In a robot's tool joint this small piece links the thin cup of a strain wave gear to the tool flange, through a bearing ring. Lengths run forward from the cup's face.

- Cup: a 23 mm boss, 3 mm thick, with an 11 mm bore; its face stands 0.3 mm proud of the cup's thin floor, which flexes and must not be touched; six 4.5 mm holes on a 17 mm circle, two 3 mm pins on an 18.5 mm circle, midway between screws.
- Bearing: inner ring 25 mm bore, from 2.5 to 10.5 mm. Its outer ring starts at 32.4 mm diameter and stands still.
- Tool flange: a 25 mm spigot enters the ring from the front and ends at 7.6 mm. It has M4 threads and holes for the pins.
- The screws must clamp the bearing's ring between this part and the flange.
- Torque 23 N m peak, reversing, without play.
- In grease. 200 a year.

The screws must squeeze the ring, not this part. The journal therefore ends at 7.5 mm, 0.1 mm short of the flange's spigot, and a 29 mm shoulder, 2.5 mm thick, bears on the ring's back. At 29 mm it stays clear of the outer ring. It overhangs the cup's boss, 0.3 mm off the thin floor.

A short pilot fits the cup's 11 mm bore and centres it.

The screws' grip carries the torque. At 4 kN each, which an M4 of class 8.8 gives at about 3 N m, and with a friction of 0.15, they hold 6 x 4,000 x 0.15 x 0.0085 = 31 N m against 23. The clamped faces must be wiped free of oil and grease first.

The two pins could not carry it alone. Each would take 23 / (2 x 0.00925) = 1,240 N, which enters at the cup and leaves in the flange, some 11 mm further on, and so tips the pin in its hole. That makes 6 x 1,240 x 11 / (3 x 7.5²) = 485 MPa at the hole's ends, and unhardened C45 yields at about 340 MPa. Only 0.9 mm of metal is left between a pin hole and the nearest screw hole. So the piece is steel, and with the screws tight C45 is strong enough unhardened.

The piece is turned from bar, drilled and oiled. The flange's pin holes are reamed through this shaft, so that the pins fit both without play; shaft and flange then stay together as a marked pair.

The model, in CadQuery:

```python
"""Output shaft."""

import cadquery as cq

FIT = 0.04  # comes off every spigot and shaft that slips into its bore
CLEAR = {3: 3.4, 4: 4.5, 5: 5.5, 6: 6.6, 8: 9, 10: 11, 12: 13.5}

BOSS_PCD, DOWEL_PCD = 17, 18.5
WAVE_BORE = 11
CUP_SCREW, CUP_DOWEL = 4, 3  # each cup is centred in its bore, and has six screws and two dowels with diamond heads, whose lands bear along the circle
TWIST_BEARING = (25, 41, 8)
OUTPUT_L = 7.5

pilot, journal, shoulder = (WAVE_BORE - FIT) / 2, TWIST_BEARING[0] / 2, 2.5

shaft = (
    cq.Workplane("XY")
    .circle(14.5)
    .extrude(shoulder)
    .faces("<Z")
    .edges()
    .chamfer(0.3)
    .faces(">Z")
    .workplane(origin=(0, 0, 0))
    .circle(journal)
    .extrude(OUTPUT_L - shoulder)
    .faces("<Z")
    .workplane(origin=(0, 0, 0))
    .circle(pilot)
    .extrude(2.5)
    .faces("<Z or >Z")
    .edges()
    .chamfer(0.3)
)

# through cup and shaft into the tool flange
shaft = (
    shaft.faces(">Z")
    .workplane(origin=(0, 0, 0))
    .polarArray(BOSS_PCD / 2, 0, 360, 6)
    .hole(CLEAR[CUP_SCREW])
)

shaft = (
    shaft.faces(">Z")
    .workplane(origin=(0, 0, 0))
    .pushPoints([(0, DOWEL_PCD / 2), (0, -DOWEL_PCD / 2)])
    .hole(CUP_DOWEL)
)

result = shaft
```
